The middle gear of a toy car's drive turns on a fixed pin that sticks out of a plastic frame on one side only. Design that pin. Zero is the frame's outer face.

- The frame has a blind hole of 1.48 mm, 3.6 mm deep.
- The gear is acetal, 5.4 mm long, with a 1.6 mm bore. It starts 0.2 mm from the frame and must not come off.
- The largest tooth force is 1.3 N, acting 3.4 mm out, when a hand spins the wheels. Another 0.4 N acts 0.9 mm out.
- The gear turns at 1,200 rpm, dry.
- Salt water may splash it.
- A child pushes it in through the gear, without tools, and it must stay put.
- Yearly need: 100,000.

The gear needs a hard, smooth journal that salt water does not attack, so the pin is 316 stainless, headed from wire. Heading forms the retaining head on the shank with almost no waste.

The shank is 1.5 mm, 0.1 mm under the gear's bore. At the frame's face the bending moment is 1.3 × 3.4 + 0.4 × 0.9 = 4.8 N mm. Divided by 0.33 mm³ that gives about 15 MPa, so strength is no concern.

Under the head the pin is 9.3 mm long. When its tip meets the floor of the hole, 5.7 mm stands out, which leaves the 5.4 mm gear 0.3 mm of room. The hole's depth sets that play, and a child cannot push the pin too far.

The head is 2.5 mm across and 0.5 mm thick. Only the stretch inside the frame is knurled, so the gear runs on plain wire.

CAD program (CadQuery, mm):

```python
"""Gear pin. The gear turns under its head, at z = 0; the frame's outer face is at z = 5.7. The knurl on its tip is not drawn."""

import cadquery as cq

SHAFT_D = 1.5
GEAR_PIN_L, GEAR_PIN_HEAD_D, GEAR_PIN_HEAD_H = 9.3, 2.5, 0.5
ROD_CHAMFER = 0.2

head = (
    cq.Workplane("XY")
    .circle(GEAR_PIN_HEAD_D / 2)
    .extrude(-GEAR_PIN_HEAD_H)
    .faces("<Z")
    .edges()
    .chamfer(0.2)
)

shaft = (
    cq.Workplane("XY")
    .circle(SHAFT_D / 2)
    .extrude(GEAR_PIN_L)
    .faces(">Z")
    .edges()
    .chamfer(ROD_CHAMFER)
)

result = head.union(shaft)
```
